Design the base of a bench robot arm, 500 a year; it carries the shoulder drive and houses its wiring. Measure from the shoulder axis at bench level, x forward. The bench has M8 threads at x -133.5 and 61.5, y ±97.5, two 6 mm dowels at x -36, y ±101, and 260 x 260 mm free. The drive's flange, 148 mm across, sits at height 146 on sixteen M5 screws on a 136 circle. Its body, 116 across, passes through the top, and its 60 mm square motor hangs to 15 mm above the bench. A conduit fitting M36 x 1.5 stands on top at x -117. A wiring panel closes the rear at x -147, with six M4 screws at y ±70 and heights 30, 76 and 122; a 1.5 mm plate closes the bottom. Inside, a tie plate for the cables goes on from the rear, against faces at x -124, with two M4 screws at y ±29 and height 115. The drive tilts the base with 80 N m and twists it with 137 N m, or 1.5 kN m in a crash. The base is also the earth point. Dry indoor use.

This is a deep box with openings on three sides. Milled from solid it would start at about 20 kg, so I sand cast it in A356 round one core, and machine it from three sides: foot, top and rear.

- The side walls are 5 mm at the foot and grow to about 6 with the draft. The top is 10 mm, which gives the M5 threads twice their diameter; the rear is 8 mm, which does the same for M4.
- In a crash each flange screw sees 1,500 / 0.068 / 16 = 1.4 kN of shear.
- The foot is 12 mm thick and 222 wide, so the M8 heads stand clear beside the 172 mm body.
- The outside has 1° of draft and the core 1.5°, with rounded corners for the metal's flow.
- The rear window is 126 x 92 mm, for hands and plugs. Two pads under the ceiling are faced through it and left bare for earth screws; they also hold the tie plate.
- The bottom plate lies in a 5 mm recess, so its screw heads clear the bench.

The model, in CadQuery:

```python
"""Base."""

import math
import cadquery as cq

UP, DOWN, FORWARD = (0, 0, 1), (0, 0, -1), (1, 0, 0)
PITCH = {3: 0.5, 4: 0.7, 5: 0.8, 6: 1, 8: 1.25}  # ISO coarse threads
CLEAR = {3: 3.4, 4: 4.5, 5: 5.5, 6: 6.6, 8: 9}  # ISO 273 medium
LEAD_IN = 0.5


def polar(r, angle):
    return r * math.cos(math.radians(angle)), r * math.sin(math.radians(angle))


def lean(height, angle):
    return height * math.tan(math.radians(angle))


def circle_of(count, d, z):
    return [(*polar(d / 2, 360 * k / count), z) for k in range(count)]


def pairs(xs, y, z):
    return [(x, side * y, z) for x in xs for side in (-1, 1)]


BASE_REAR, BASE_FRONT, BASE_HALF, BASE_H = -147, 78, 86, 146
BASE_CHAMFER, BASE_DRAFT, CAST_FILLET = 8, 1, 3
BASE_WALL, BASE_REAR_WALL, BASE_CEILING, ROOM_DRAFT, ROOM_CORNER, ROOM_FILLET = 5, 8, 10, 1.5, 18, 6
FOOT_HALF, FOOT_T, FOOT_PITCH, FOOT_X = 111, 12, 195, -36
FOOT_DOWEL = 6
WINDOW_HALF, WINDOW_Z, WINDOW_R = 63, (30, 122), 10  # opening behind the rear panel
PANEL_LAP = 14
FLOOR_X = (-142, 74)
FLOOR_HALF = 91
FLOOR_Z = 5
FLOOR_R = 10
FLOOR_GAP = 0.5
CONDUIT_X = -117
CONDUIT_ENTRY = 36
PAD_X, PAD_Y, PAD_Z, PAD_R, PAD_SCREW_Z = (-124, -108), (23, 62), 108, 5, 115  # two pads under the ceiling, faced through the window and left unpainted
EARTH_Y = (-53, -41, 41, 53)
SITE_EARTH = (BASE_REAR, 40, 10.5)  # terminal for a second protective conductor, on a bare spot under the rear panel
J1_CASE = 116  # size 25
FLANGE_CIRCLE = 136
FLANGE_SCREWS = 16
TIE_BAR_SCREW = 29
FLOOR_SCREWS = pairs((FLOOR_X[0] + 7, FLOOR_X[1] - 6), FLOOR_HALF - FLOOR_R, FLOOR_Z)
PANEL_SCREWS = [(side * (WINDOW_HALF + PANEL_LAP / 2), z) for side in (-1, 1) for z in (WINDOW_Z[0], sum(WINDOW_Z) / 2, WINDOW_Z[1])]
TIE_BAR_SCREWS = pairs(PAD_X[:1], TIE_BAR_SCREW, PAD_SCREW_Z)
EARTH_SCREWS = [(PAD_X[0], y, PAD_SCREW_Z) for y in EARTH_Y]

# points, way, diameter, depth, kind
BASE_HOLES = [
    (pairs((FOOT_X - FOOT_PITCH / 2, FOOT_X + FOOT_PITCH / 2), FOOT_PITCH / 2, 0), UP, CLEAR[8], FOOT_T, "through"),  # table bolts
    (pairs((FOOT_X,), FOOT_HALF - 10, 0), UP, FOOT_DOWEL, 7, "reamed"),  # table dowels
    (FLOOR_SCREWS, UP, 4, 8, "tapped"),  # floor screws
    (circle_of(FLANGE_SCREWS, FLANGE_CIRCLE, BASE_H), DOWN, 5, BASE_CEILING + ROOM_FILLET, "tapped"),  # flange screws
    ([(CONDUIT_X, 0, BASE_H)], DOWN, CONDUIT_ENTRY, BASE_CEILING + 4, "tapped through"),  # conduit entry
    ([(BASE_REAR, y, z) for y, z in PANEL_SCREWS], FORWARD, 4, 9, "tapped"),  # panel screws
    ([SITE_EARTH], FORWARD, 4, 9, "tapped through"),  # site earth screw
    (EARTH_SCREWS + TIE_BAR_SCREWS, FORWARD, 4, 10, "tapped"),  # earth and tie plate screws
]


def drilling(d, depth, kind):
    """What one of these holes takes away, upward from z = 0."""
    profile = [(0, 0), (d / 2, 0), (d / 2, depth)]
    if kind.endswith("through"):
        profile.append((0, depth))
    else:
        # the drill, and how deep its full diameter goes in a blind hole
        if kind == "tapped":
            drill_d, drill_depth = d - PITCH[d], depth + 3 * PITCH[d]
        else:
            drill_d, drill_depth = d - 0.2, depth + 1
        profile += [
            (drill_d / 2, depth),
            (drill_d / 2, drill_depth),
            (0, drill_depth + drill_d / 2 / math.tan(math.radians(70))),
        ]
    return cq.Workplane("XZ").polyline(profile).close().revolve(360, (0, 0, 0), (0, 1, 0)).val()


def oblong(xs, half, z=0.0, radius=0.0):
    """A rectangle from x to x, symmetric in y."""
    outline = cq.Sketch().rect(xs[1] - xs[0], 2 * half)
    if radius:
        outline = outline.vertices().fillet(radius).reset()
    return outline.moved(cq.Location((sum(xs) / 2, 0, z)))


def loft(*outlines):
    return cq.Workplane("XY").placeSketch(*outlines).loft(ruled=True)


def base_body():
    """The casting's outside, with stock on its rear that is cut off later."""
    rear = BASE_REAR - 2 * CAST_FILLET

    def outline(half, z, inset=0.0):
        draft = lean(z, BASE_DRAFT)
        return oblong((rear + draft, BASE_FRONT - draft), half - draft - inset, z)

    edge = BASE_H - BASE_CHAMFER
    body = loft(outline(BASE_HALF, FOOT_T), outline(BASE_HALF, edge), outline(BASE_HALF, BASE_H, BASE_CHAMFER))
    foot = loft(outline(FOOT_HALF, 0), outline(FOOT_HALF, FOOT_T))
    return (
        body.union(foot)
        .edges("|X")
        .filter(lambda e: abs(e.Center().z - FOOT_T) < 0.001 and abs(e.Center().y) < BASE_HALF)
        .fillet(CAST_FILLET)
    )


def base_room():
    def outline(z):
        draft = lean(z, ROOM_DRAFT)
        return oblong((BASE_REAR + BASE_REAR_WALL + draft, BASE_FRONT - BASE_WALL - draft), BASE_HALF - BASE_WALL - draft, z)

    ceiling = BASE_H - BASE_CEILING
    room = (
        loft(outline(0), outline(ceiling))
        .edges("not #Z").fillet(ROOM_CORNER)
        .faces(">Z").edges().fillet(ROOM_FILLET)
    )
    pad = loft(*[
        oblong((BASE_REAR, PAD_X[1] + lean(h, ROOM_DRAFT)), (PAD_Y[1] - PAD_Y[0]) / 2 + lean(h, ROOM_DRAFT), PAD_Z + h, PAD_R)
        for h in (0, BASE_H - PAD_Z)
    ])

    for side in (-1, 1):
        def at_root(e):
            """Whether the edge is where this pad meets the rear wall or the ceiling."""
            c = e.Center()
            beside = PAD_Y[0] - 2 < side * c.y < PAD_Y[1] + 2 and c.z > PAD_Z - 0.01
            return beside and (c.x < PAD_X[0] - 6 or c.z > ceiling - 0.01)

        room = room.cut(pad.translate((0, side * sum(PAD_Y) / 2, 0)))
        room = room.edges().filter(at_root).fillet(CAST_FILLET)
    return room


floor_recess = (
    cq.Workplane("XY")
    .placeSketch(oblong((FLOOR_X[0] - FLOOR_GAP, FLOOR_X[1] + FLOOR_GAP), FLOOR_HALF + FLOOR_GAP, radius=FLOOR_R + FLOOR_GAP))
    .extrude(FLOOR_Z)
)

rear_window = (
    cq.Workplane("XY", origin=(BASE_REAR, 0, sum(WINDOW_Z) / 2))
    .box(PAD_X[0] - BASE_REAR, 2 * WINDOW_HALF, WINDOW_Z[1] - WINDOW_Z[0], centered=(False, True, True))
    .edges("|X").fillet(WINDOW_R)
)

rear_stock = (
    cq.Workplane("XY", origin=(BASE_REAR - 20, 0, -10))
    .box(20, 3 * FOOT_HALF, BASE_H + 20, centered=(False, True, False))
)

case_bore = (
    cq.Workplane("XY", origin=(0, 0, BASE_H))
    .circle(J1_CASE / 2)
    .extrude(-(BASE_CEILING + 1))
)

base = (
    base_body()
    .cut(rear_stock)
    .cut(base_room())
    .cut(floor_recess)
    .cut(rear_window)
    .cut(case_bore)
    .faces(">Z").edges("%CIRCLE").chamfer(LEAD_IN)
)

for points, way, d, depth, kind in BASE_HOLES:
    hole = drilling(d, depth, kind)
    holes = [hole.moved(cq.Location(cq.Plane(origin=p, normal=way))) for p in points]
    base = base.cut(cq.Workplane(obj=cq.Compound.makeCompound(holes)))

result = base
```
